A 58 kg battery, 188 long and 192 wide, stands in the rear right corner of a stacker and must slide straight out to the rear over the body's skirt, whose top is level with the battery's underside. From the battery's middle, with x forward and y outward, a chassis web lies at y -101 and the side plate at y 140; both can carry. The battery's rear foot is held by two M8 screws at x -108, y ±55. A hydraulic ram starts at x 104. Behind the side plate the skirt cuts the corner, from (-76, 137) to (-126, 77). A scanner's lead with an M12 plug passes down at x -1, y 118, through a grommet for a 21 mm hole. 200 a year.

The shelf bridges the 241 mm between web and side plate, and is welded to both. Spread over that span, 58 kg gives 569 x 241 / 8 = 17 N m. On a plate 220 x 8 that is about 7 MPa, so S235 is plenty, even over floor joints. The 8 mm are there for the M8 threads, which get six turns without a nut below.

The top lies flush with the skirt and has no lip, so the battery slides out once the shell, one shell rib and its two screws are off.

The front edge ends with the battery at x 94, 10 short of the ram. The rear edge is at -126, just past the battery's foot. The outer rear corner is cut 60 x 70 and stays about 5 clear of the skirt. The lead's 21 mm hole lies between battery and side plate. It is one laser-cut piece, without bends.

The part in CadQuery (millimetres):

```python
"""B battery shelf, drawn from the truck's datum: the battery's middle lies at (-299, -266), x points forward and y inward.
The underside is z = 0."""

import cadquery as cq

RAIL_WALL = 12
B_MAST_ROLLER = dict(tyre=77.7, race=53, pivot=40, shim=50, height=29, width=23, length=11.7)
SHIM_T = 0.7
ROLLER_PLAY = 0.3
B_ROLLER_GAP = round(SHIM_T + B_MAST_ROLLER["height"] + ROLLER_PLAY, 1)  # between the webs of neighbouring mast rails
B_STEP = B_ROLLER_GAP + RAIL_WALL
WEB_T = 20
WEB_YS = (-155, 220)
LEAD_HOLE = 21
B_INNER_WEB = 322
B_OUTER_Y = B_INNER_WEB + 2 * B_STEP
B_FLOOR_T = 8
B_SIDE_REAR = -375
B_SHELF_HOLE = (-300, -384)
B_BATTERY_SIZE, B_BATTERY_AT, B_BATTERY_FOOT = (188, 192, 546), (-299, -266), (28, 8)

(x, y), inner = B_BATTERY_AT, WEB_YS[0] - WEB_T / 2
front, rear = x + B_BATTERY_SIZE[0] / 2, x - B_BATTERY_SIZE[0] / 2 - B_BATTERY_FOOT[0] - 4

screw_x = x - (B_BATTERY_SIZE[0] + B_BATTERY_FOOT[0]) / 2
B_BATTERY_SCREWS = [(screw_x, y + 55), (screw_x, y - 55)]

result = (
    cq.Workplane("XY")
    .polyline([(front, inner), (front, -B_OUTER_Y), (B_SIDE_REAR + 10, -B_OUTER_Y), (rear, 70 - B_OUTER_Y), (rear, inner)])
    .close()
    .pushPoints(B_BATTERY_SCREWS)
    .circle(8 / 2)
    .pushPoints([B_SHELF_HOLE])
    .circle(LEAD_HOLE / 2)
    .extrude(B_FLOOR_T)
)
```
